- Closes the stem packing of a small brass needle valve for compressed air.
- Datum: top face of the valve's round neck. The neck has an M13 × 1 male thread from 0.7 to 11 mm below the top, and a shoulder at 13 mm below.
- In the neck is a recess, 9.4 mm in diameter and 3.6 mm deep, with a 1 mm washer and a 6 × 2 mm O-ring. The nut forms its lid.
- The valve's stem, 6 mm in diameter, turns and rises through the nut. With the valve shut, a knob's underside is 5.5 mm above the neck.
- Loads: 7 bar under the O-ring. If the stem is forced fully open, it pushes washer and ring up with about 190 N.
- Tightened with a spanner; fingers work just above it.
- 1,000 a year.

Pressure on the O-ring is only 0.7 × 41 mm² = 29 N, so the forced stem sets the load. A 3 mm lid carries it easily and leaves 2.5 mm below the knob.

The skirt goes 10 mm down the neck and stops 3 mm above the shoulder, so the lid seats on the neck first. The thread is 8 mm long and ends in a 2 mm relief below the lid. The stem's hole is 6.2 mm.

I use 16 mm hexagon bar, which leaves 1.5 mm of wall between thread and flats, 1.35 mm at the relief, and needs no milling. Both ends are chamfered, the upper one more, as fingers pass there.

Brass C360 suits the brass neck and cuts cleanly. Bore and thread are turned in one chucking, and the nut is nickel plated.

CAD program (CadQuery, mm):

```python
"""Gland nut. z = 0 is the inner face that closes the packing recess."""

from math import sqrt
import cadquery as cq

LEAD_IN = 0.3                           # chamfer at the thread's mouth
GLAND_THREAD = (13, 1)
RELIEF_W = 2
STEM_D = 6
STEM_HOLE = STEM_D + 0.2
GLAND_AF = 16
GLAND_H = 13
GLAND_TOP_T = 3


def hexagon(af, low, high, crown=0):
    """A length of hexagon with its corners turned off at both ends; crown widens the upper chamfer."""
    land, corner = af / 2 - 0.2, af / sqrt(3)
    turned = (
        cq.Workplane("XZ")
        .polyline([(0, low), (land, low), (land + 2, low + 1.2), (land + 2, high - 0.6 * (2 + crown)), (land - crown, high), (0, high)])
        .close()
        .revolve(360, (0, 0), (0, 1))
    )
    return (
        cq.Workplane("XY", origin=(0, 0, low))
        .polygon(6, 2 * corner)
        .extrude(high - low)
        .intersect(turned)
    )


thread, foot = GLAND_THREAD[0] / 2, GLAND_TOP_T - GLAND_H
recess = (
    cq.Workplane("XZ")
    .polyline([(0, foot), (thread + LEAD_IN, foot), (thread, foot + LEAD_IN), (thread, -RELIEF_W), (thread + 0.15, -RELIEF_W), (thread + 0.15, 0), (0, 0)])
    .close()
    .revolve(360, (0, 0), (0, 1))
)
nut = (
    hexagon(GLAND_AF, foot, GLAND_TOP_T, crown=2)
    .cut(recess)
    .faces(">Z")
    .workplane(origin=(0, 0, GLAND_TOP_T))
    .hole(STEM_HOLE)
)

result = nut
```
